The brake of this mini bike is a pedal on the left that swings a paddle against the rear tyre. Your part is the cross shaft that connects them.

Positions are sideways from the bike's centre, left positive:

- Two greased bosses, bore 16 mm, from 68 to 92 mm on each side.
- Pedal: a 6 mm plate with a 16 mm hole, inner face at +95 mm, to be welded on.
- Paddle: its flat top plate, 134 mm wide, lies between the bosses with its underside 5 mm above the shaft's axis. Two M6 screws at ±30 mm hold it from above, and it must come off for service.
- The paddle's angle to the pedal is set in the welding jig.
- Torque from pedal to paddle: up to 76 N m. Swing: 19°.
- 1,000 a year, used in mud and rain.

A plain 15.875 mm bar of S355 turns in the 16 mm bosses with 0.125 mm of play, so its bearing surfaces need no machining. It is 199 mm long. It ends 1 mm outside the right boss, and 5 mm outside the pedal to leave room for a weld.

The paddle needs a seat that cannot slip round, so I mill a flat 5 mm above the axis. It is 135.6 mm long, which takes the 134 mm plate and leaves the shaft fully round inside both bosses. The paddle, lying between the boss faces, also keeps the shaft from wandering sideways.

In the flat the largest full circle is 12.9 mm: 76 N m on it gives about 180 MPa of shear, against a yield of 205. The screw holes weaken it further; that is to be tested.

Two M6 threads go right through at ±30 mm, drilled in the same set-up as the flat. The shaft is powder-coated, with its running surfaces masked.

The model, in CadQuery:

```python
"""Brake shaft."""

import cadquery as cq

RAIL_Y = 80
BRAKE_D = 15.875
BRAKE_FLAT = 5
BOSS_L = 24
PADDLE_SCREW_Y = 30
PADDLE_SEAT = 2 * RAIL_Y - BOSS_L - 0.4
PEDAL_T = 6
PEDAL_Y = 95
BRAKE_ENDS = (-RAIL_Y - BOSS_L / 2 - 1, PEDAL_Y + PEDAL_T + 5)

# seat of the paddle
seat = cq.Workplane("XY", origin=(0, 0, BRAKE_FLAT)).box(
    BRAKE_D, PADDLE_SEAT, BRAKE_D, centered=(True, True, False)
)

shaft = (
    cq.Workplane("XZ", origin=(0, BRAKE_ENDS[1], 0))
    .circle(BRAKE_D / 2)
    .extrude(BRAKE_ENDS[1] - BRAKE_ENDS[0])
    .cut(seat)
    .copyWorkplane(cq.Workplane("XY", origin=(0, 0, BRAKE_D / 2)))
    .pushPoints([(0, -PADDLE_SCREW_Y), (0, PADDLE_SCREW_Y)])
    .hole(6)  # M6
)

result = shaft
```
